The vertical shaft of a soldering robot turns in two 6001 bearings (12 x 28 x 8 mm) that share one bore. I need the piece that keeps their outer rings apart.

Measure from the lip at the bottom of the bore. The bore is 27.98 mm in diameter and 46 mm deep; the lip is open to 24 mm. The lower bearing lies from 0 to 8 mm, the upper from 38 to 46 mm, where screw heads hold its outer ring down. Between the inner rings sits a sleeve 16 mm in diameter and 29.86 mm long, held within 0.02 mm. A shaft nut clamps the inner rings onto it, and the difference in length has to preload the bearings.

The iron's tip hangs 330 mm below, so any play shows there. Indoor use, no lubricant but the bearings' own grease. 300 a year.

Length is what matters here. At 30.00 mm the sleeve is 0.14 mm longer than the inner one, so the nut draws the inner rings together until the balls carry load. I hold the length within 0.02 mm, like its partner, so the difference cannot vanish.

The outside is 27.9 mm, 0.08 mm under the bore: it slides in by hand and leaves the locating to the bearings. The 24 mm bore equals the lip's opening, so both sides of the lower outer ring are backed on the same width. It leaves a 1.95 mm wall and stands 4 mm clear of the inner sleeve.

Stainless 303 turns cleanly and needs no coating, which would alter the length. It is turned and parted from tube, then faced to length.

The part in build123d (millimetres):

```python
"""Outer sleeve. z counts from the robot's bench: the lip at the bottom of the bore is at z = 566."""

from build123d import *

HOUSING_Z = (566, 612)
BEARING = (12, 28, 8)
SLEEVE_Z = (HOUSING_Z[0] + BEARING[2], HOUSING_Z[1] - BEARING[2])  # between the bearings


def outline(corners):
    """A sketch through corners (a, b), or (a, b, radius) where they are rounded."""
    with BuildSketch(mode=Mode.PRIVATE) as sketch:
        Polygon(*[c[:2] for c in corners], align=None)
        for a, b, radius in (c for c in corners if len(c) == 3):
            fillet(sketch.vertices().sort_by_distance((a, b, 0))[0], radius)
    return sketch.sketch


def turned(corners, mode=Mode.ADD):
    """Revolves a half section (radius, z) about z."""
    revolve(Plane.XZ * outline(corners), Axis.Z, mode=mode)


low, high = SLEEVE_Z
with BuildPart() as sleeve:
    turned([(12, low), (13.95, low), (13.95, high), (12, high)])

result = sleeve.part
```
